- One of two upright cheeks that hold a camera in the nose of a quadcopter.
- It stands between a floor 3 mm thick and a roof 2 mm thick, held 35 mm apart by posts.
- Datum: floor surface, directly below the roof slot; the nose is at -x.
- Slots of 6.2 x 2.7 mm, long side along x: roof at x 0, floor at x -8 and x 15. A flat plate closes the floor slots at the front from below.
- The roof ends at about x -10.
- Camera: 19 mm wide, high and deep, one M2 screw on each side. It needs tilt from 0 to 45 degrees and some adjustment in height and reach.
- In a crash the nose hits first, and the lens should be shielded.
- 20,000 needed each year; the earliest are for ground fitting and never fly.

The slots suit 2.5 mm sheet with 0.2 mm of play. I rout the cheek from phenolic laminate for ground fitting and from carbon fibre epoxy for flight.

It needs no screws of its own. One tab enters the roof and two enter the floor. The shoulders are 35.1 mm apart against 35 mm posts, so roof and floor nip the cheek when they are screwed together. The floor tabs are 2.7 mm deep and stop short of the plate below, which keeps the shoulders seated. Reliefs of 0.8 mm radius clear the tab corners, and a notch does so ahead of the rear tab.

Three curved slots, 2.2 mm wide and 5.5 mm apart, give three heights and 5 mm of travel. At the middle one the screw sits 17.5 mm above the floor. The camera's half-diagonal is 13.4 mm, so it turns freely there. The outer slots' centres are only 12.4 mm from floor and roof: there a corner strikes before 45 degrees of tilt, unless the screw is moved well forward in the lower slot or well back in the upper one.

The front edge reaches about 12 mm ahead of the middle slot's centre and shields the middle of the lens face, 9.5 mm ahead. At 45 degrees of tilt a camera corner still stands out 1 to 2 mm with the screw at mid-slot, and more with it further forward. The lower slot's centre is only about 8.5 mm behind the edge, so there a level lens face stands out 1 mm. With the screw fully forward it stands out in the other two slots as well, by up to 1 mm. To shield the lens, use the middle or upper slot with the screw at mid-slot or further back.

The part in build123d (millimetres):

```python
"""Camera plate, drawn flat: y is the height above the floor, z the thickness. Origin on its lower edge, under the roof tab;
the x values below count from a point 84 mm behind it."""

from build123d import *

MAIN_T = 3
DECK_T = 2
CAMERA_T = 2.5
M2_HOLE = 2.2
STANDOFF_L = 35
TAB_L, TAB_LEAD_IN = 6, 0.4
TAB_SHORT = 0.3  # the lower tabs end short of the plate below the floor
NIP = 0.1  # the shoulders are so much taller than the posts: the posts' screws spring roof and floor onto them
RELIEF_R = 0.8  # the cutter's run-out in square corners
RELIEF_X, RELIEF_Y = 0.75, 0.25  # its centre from the corner, placed so that it spares the ends of the tabs
DECK_TAB_X = -84
FRONT_TAB_X, REAR_TAB_X = -92, -69
CAMERA_H = STANDOFF_L + NIP
CAMERA_TOP = STANDOFF_L + DECK_T
HORN_X = -94.5  # the horn stands ahead of the roof, flush with it
CAMERA_FRONT = [(HORN_X, CAMERA_H, 0), (HORN_X, CAMERA_TOP, 0.5), (-97, CAMERA_TOP, 1.5), (-108, 16.5, 3), (-100, 0, 0.5)]
CAMERA_BACK = [(REAR_TAB_X + TAB_L / 2, 0, 0), (REAR_TAB_X + TAB_L / 2, 9.5, 6), (-90, 13, 3.5), (-78, CAMERA_H, 0.5)]
CAMERA_NOTCH_L, CAMERA_NOTCH_H, CAMERA_NOTCH_R = 7, 2, 1
CAMERA_SLOT = (-95.5, 17.5)  # the middle one of three, for the camera's M2 screws
CAMERA_SLOT_PITCH, CAMERA_ROW_ANGLE = 5.5, 68
CAMERA_SLOT_L, CAMERA_SLOT_SAG, CAMERA_SLOT_ANGLE = 5, 0.2, -30


class RoundedPolygon(BaseSketchObject):
    """A routed outline through corners (x, y, radius)."""

    def __init__(self, corners, mode=Mode.ADD):
        with BuildLine(mode=Mode.PRIVATE) as line:
            FilletPolyline([corner[:2] for corner in corners], radius=[corner[2] for corner in corners], close=True)
        face = Face(line.wire())
        super().__init__(face if face.normal_at().Z > 0 else -face, mode=mode)


tab_depth, flank = MAIN_T - TAB_SHORT, TAB_L / 2 + RELIEF_X
with BuildPart() as plate:
    with BuildSketch(Location((-DECK_TAB_X, 0))) as cheek:
        RoundedPolygon(CAMERA_FRONT + CAMERA_BACK)
        # One tab into the roof and two into the floor
        with Locations((DECK_TAB_X, CAMERA_H)):
            Rectangle(TAB_L, CAMERA_TOP - CAMERA_H, align=(Align.CENTER, Align.MIN))
        with Locations((FRONT_TAB_X, 0), (REAR_TAB_X, 0)):
            Rectangle(TAB_L, tab_depth, align=(Align.CENTER, Align.MAX))
        tips = cheek.vertices().group_by(Axis.Y)
        chamfer(tips[0] + tips[-1].sort_by(Axis.X)[-2:], TAB_LEAD_IN)
        # Reliefs let the shoulders seat
        with Locations([(DECK_TAB_X + side * flank, CAMERA_H + RELIEF_Y) for side in (-1, 1)],
                       [(FRONT_TAB_X + side * flank, -RELIEF_Y) for side in (-1, 1)],
                       (HORN_X + RELIEF_X, CAMERA_H + RELIEF_Y)):
            Circle(RELIEF_R, mode=Mode.SUBTRACT)
        with Locations((REAR_TAB_X - TAB_L / 2, 0)):
            RectangleRounded(CAMERA_NOTCH_L, 2 * CAMERA_NOTCH_H, CAMERA_NOTCH_R, align=(Align.MAX, Align.CENTER), mode=Mode.SUBTRACT)
        # Three curved slots
        with BuildLine(mode=Mode.PRIVATE) as arc:
            SagittaArc((-CAMERA_SLOT_L / 2, 0), (CAMERA_SLOT_L / 2, 0), CAMERA_SLOT_SAG)
        step = Vector(CAMERA_SLOT_PITCH, 0).rotate(Axis.Z, CAMERA_ROW_ANGLE)
        with Locations([Vector(CAMERA_SLOT) + step * k for k in (-1, 0, 1)]):
            SlotArc(arc.edge(), M2_HOLE, rotation=CAMERA_SLOT_ANGLE, mode=Mode.SUBTRACT)
    extrude(amount=CAMERA_T)

result = plate.part
```
